- Needed: a lining for the right arm opening of a toy robot, to keep a child's fingers from the gears behind. 60,000 a year.
- Datum: robot's centre at table level; x to its left, y to the rear, z up.
- Opening: 43.3 x 21.3, corners 8, at x −54.5, centred on y 9.3, z 59.5. Two shells meet at its mid-height; the upper is 1.8 mm thick, the lower 1.7 at the seam and 2.9 at the opening's lower edge. Behind that edge two ribs of the lower shell, at y −0.5 and 6.5, stand up to z 48.8, with their outer faces at x −49.6.
- Arm: turns about a vertical axis at x −41, y 17. Its bar is 9 wide, z 58 to 66.4, and swings from 36.5° rearward to 54.5° forward of sideways. Its round root is 15 across, z 52.5 to 66.6, with its middle 1.7 from the axis, outward along the arm.
- A shaft about 8.7 thick comes up to the root from below; a 6 mm boss comes down from above.
- Arm, shaft and boss also tilt together, front upward, by 2.1° about the line y 41.3, z 41.2.
- Behind: springs reach out to x −32.5; gears lie below z 47.2, or 48.8 when they tilt with the arm, a cover above z 70.8.

Fingers must find no way past the arm, so this is a closed pocket rather than a rim. Its side walls are 1.7 mm and its back 1.2, with the back's rear face at x −32.8, just clear of the springs. The arm's root turns inside the pocket, and only shaft and boss pass through, each by a 10 mm hole. The holes sit 0.2 mm behind the pivot, because the shaft leans rearward as the arm tilts.

I mould it in ABS, drawn along the opening, so the walls narrow inward; two pins form the upright holes. A flange 1.3 mm thick stands out 1.8 mm from the pocket and so reaches 1.65 mm behind the shells all round. The shells trap it when they close, so it needs no screw, but only the lower one has ribs behind the flange. The pocket's weight lies about 10 mm inward of the shell's edge on which it rests, so even without a push on the upper lip it tips inward by up to 2 mm, and its floor sinks onto the raised gears, which are only 0.4 mm below. I therefore ask the upper shell's designer for two ribs as well, at y −0.5 and 6.5, reaching 1.5 mm down behind the flange's upper edge, to z 70.2. Their outer faces belong at x −45.7, which leaves about 0.15 mm of play, with the tips sloped by 0.5 mm to lead the flange in. With these ribs the floor sinks toward the gears by at most 0.15 mm, the gap in the opening, and 0.1 mm more by leaning, so 0.15 of the 0.4 mm remains; a play of 0.3 mm would leave less than 0.1. While the shells close, the mouth's lower lip must be held down, or the pocket leans in under these ribs. The mouth stands 0.3 mm proud of the skin and is rounded by 0.8 mm where hands touch it.

CAD program (CadQuery, mm):

```python
"""Right bezel."""

import math
import cadquery as cq

RIB = 1.2
DRAFT = 0.7  # on walls that look upright
BODY_W, BODY_D, BODY_CORNER = 109, 99, 31.5
PAD_T = 1
BOTTOM_R, FLANK_R, DOME_R, CROWN_R = 24, 140, 43, 18.5
FLANK_TURN, DOME_TURN = 8.5, 39
WAIST_Z, SEAM_Z = 40, 59.5
FLOOR_T, TOP_T = 2.5, 1.8
TUB_INSET = 3.5  # from the waist to the foot of the drafted inside wall
WINDOW_Y, WINDOW_L, WINDOW_H, WINDOW_R = 9.3, 43, 21, 8
BEZEL_T, BEZEL_BACK, BEZEL_PROUD, BEZEL_FLANGE, BEZEL_EDGE = 1.7, 32.8, 0.3, 1.8, 0.8
SHOULDER_X, SHOULDER_Y = 41, 17
HUB_D = 8.2

# the upright axis of the body's rounded corner
CORNER_X, CORNER_Y = BODY_W / 2 - BODY_CORNER, BODY_D / 2 - BODY_CORNER


def lean(height, draft=DRAFT):
    return abs(height) * math.tan(math.radians(draft))


def contour(start, steps, inset=0):
    """A smooth profile in the XZ plane, closed along the corner's axis: each step is a length, or (radius, degrees) to the left. inset moves all of it to the left."""
    way = lambda a: cq.Vector(math.cos(math.radians(a)), math.sin(math.radians(a)), 0)
    at, heading = cq.Vector(BODY_W / 2 + start[0], start[1], 0), 0
    profile = (
        cq.Workplane("XZ", origin=(0, CORNER_Y, 0))
        .moveTo(CORNER_X, at.y + inset)
        .lineTo(at.x, at.y + inset)
    )
    for step in steps:
        if isinstance(step, tuple):
            radius, turn = step
            centre = at + way(heading + 90) * radius
            middle = centre + way(heading - 90 + turn / 2) * (radius - inset)
            end = centre + way(heading - 90 + turn) * (radius - inset)
            profile = profile.threePointArc((middle.x, middle.y), (end.x, end.y))
            at, heading = centre + way(heading - 90 + turn) * radius, heading + turn
        else:
            at = at + way(heading) * step
            end = at + way(heading + 90) * inset
            profile = profile.lineTo(end.x, end.y)
    return profile.lineTo(CORNER_X, end.y).close()


def swept(profile):
    """The left side of the body and its rear corner, from a closed profile."""
    side = profile.extrude(2 * CORNER_Y)
    corner = profile.toPending().revolve(90, (CORNER_X, 0), (CORNER_X, 1))
    return side.union(corner)


def body_skin(inset=0):
    """The body: a rounded bottom, flanks that swell to the waist, and a dome."""
    rise = WAIST_Z - PAD_T - BOTTOM_R + lean(BOTTOM_R) - lean(FLANK_R)
    steps = [(BOTTOM_R, 90 - DRAFT), rise, (FLANK_R, FLANK_TURN), (DOME_R, DOME_TURN), (CROWN_R, 80 - FLANK_TURN - DOME_TURN)]
    return swept(contour((-BOTTOM_R - lean(rise), PAD_T), steps, inset))


def tub_room(inset=0, top=SEAM_Z + 1):
    """The inside of the tub, drafted all the way to the seam."""
    radius = BOTTOM_R - FLOOR_T
    steps = [(radius, 90 - DRAFT), top - PAD_T - BOTTOM_R + lean(radius)]
    return swept(contour((-TUB_INSET - radius, PAD_T + FLOOR_T), steps, inset))


def window(more=0, inner=BEZEL_BACK, outer=70):
    """The left arm opening, along x; it narrows inward."""
    more += lean(outer - BODY_W / 2)
    plan = (
        cq.Sketch()
        .rect(WINDOW_L + 2 * more, WINDOW_H + 2 * more)
        .vertices()
        .fillet(WINDOW_R + more)
    )
    place = cq.Plane(origin=(outer, WINDOW_Y, SEAM_Z), xDir=(0, 1, 0), normal=(-1, 0, 0))
    return cq.Workplane(place).placeSketch(plan).extrude(outer - inner, taper=DRAFT)


def behind(inset):
    """The room inside the shells' wall: the tub below the seam, the dome above it."""
    below = cq.Workplane("XY").box(200, 200, SEAM_Z, centered=(True, True, False))
    above = below.translate((0, 0, SEAM_Z))
    return tub_room(inset).intersect(below).union(body_skin(TOP_T + inset).intersect(above))


def bezel_flange():
    """The part of the left bezel that lies behind the shells' wall."""
    return behind(0.1).intersect(window(BEZEL_FLANGE, 40)).cut(behind(1.4))


def bezel_room():
    return window(-BEZEL_T, BEZEL_BACK + RIB)


def bezel_hole(z0, z1):
    return (
        cq.Workplane("XY", origin=(SHOULDER_X, SHOULDER_Y + 0.2, z0))
        .circle((HUB_D + 1.8) / 2)
        .extrude(z1 - z0)
    )


def make_left_bezel():
    """A pocket that lines the arm opening and keeps fingers from the gears."""
    # takes in the pocket's rim, but neither its floor nor the outside of the bezel
    half_l, half_h = (WINDOW_L - BEZEL_T) / 2, (WINDOW_H - BEZEL_T) / 2
    rim = cq.selectors.BoxSelector(
        (BEZEL_BACK + 2 * RIB, WINDOW_Y - half_l, SEAM_Z - half_h),
        (BODY_W / 2 + 5, WINDOW_Y + half_l, SEAM_Z + half_h),
        boundingbox=True,
    )
    return (
        window()
        .intersect(body_skin(-BEZEL_PROUD))
        .cut(bezel_room())
        .edges(rim)
        .fillet(BEZEL_EDGE)
        .union(bezel_flange().cut(window(-BEZEL_T / 2)))
        .cut(bezel_hole(40, 80))  # for the sector's shaft and the cover's boss
    )


result = make_left_bezel().mirror("YZ")
```
